- Keeps dirt thrown up by a drive wheel away from the electrics inside a driverless carrier's shell. It is fixed to the shell, which is lowered straight down over the wheel.
- Datum: wheel axis at normal ride height, at the inner face of the shell's side wall. Distances are inboard from that wall and up from the axis.
- Wheel: 180 mm diameter, from 6 to 56 mm inboard; it rises up to 14 mm.
- Reducer, rising with it: a hub flange, 152 mm diameter, from 56 to 66 mm inboard, and a mounting flange, 112 mm diameter, from 67 to 77 mm. The arm that carries it begins at 77 mm.
- Suspension pivot: a 56 mm hub, 120 mm ahead at axis height, reaching to 59 mm from the wall.
- Spring: 46 mm across, upright, centred 120 mm behind the axis and 93 mm inboard.
- Above: a sheet floor at 130 mm.
- Loads: grit and splashes only. 400 a year.

The shell's wall already closes the outer side, so the arch needs only a roof and three flanges. It is one piece of 2 mm S235, laser cut and folded down on three edges, and welded to the wall.

The roof is 208 mm long and reaches 74 mm inboard. Its underside is 108 mm above the axis, 4 mm over the wheel at its highest.

Each flange stops short of what moves below it. The end flanges are 75 mm deep and end 35 mm above the axis, 7 mm over the pivot hub. The inner one is 38 mm deep and ends at 72 mm, 2 mm over the risen mounting flange.

The flanges don't meet at the inner corners. That leaves room for the bends, and keeps the corner about 6 mm from the spring. Nothing turns inward underneath, so the shell drops on and lifts off freely.

The part in build123d (millimetres):

```python
"""Wheel arch. Keeps what the tyre throws up out of the shell; y = 0 is its inner side, z = 0 its top"""

from build123d import *

WIDTH = 560
SHEET = 2
SHEET_BEND = 2
INNER_Y = WIDTH / 2 - SHEET
ARCH_SPAN = 208
ARCH_Y = 204
ARCH_END_DROP = 75
ARCH_SIDE_DROP = 38


def bent_section(plane, points, thickness, radius):
    """The section of bent sheet whose middle runs through the points."""
    with BuildSketch(plane) as section:
        with BuildLine():
            FilletPolyline(*points, radius=radius + thickness / 2)
        trace(line_width=thickness)
    return section.sketch


x, middle, bend, width = (ARCH_SPAN - SHEET) / 2, SHEET / 2, SHEET + SHEET_BEND, INNER_Y - ARCH_Y
with BuildPart() as arch:
    extrude(bent_section(Plane.XZ.offset(-width), [(-x, -ARCH_END_DROP), (-x, -middle), (x, -middle), (x, -ARCH_END_DROP)], SHEET, SHEET_BEND), amount=width - 2 * bend, dir=(0, -1, 0))
    extrude(bent_section(Plane.YZ, [(middle, -ARCH_SIDE_DROP), (middle, -middle), (width, -middle)], SHEET, SHEET_BEND), amount=ARCH_SPAN / 2 - bend - SHEET, both=True)

result = arch.part
```
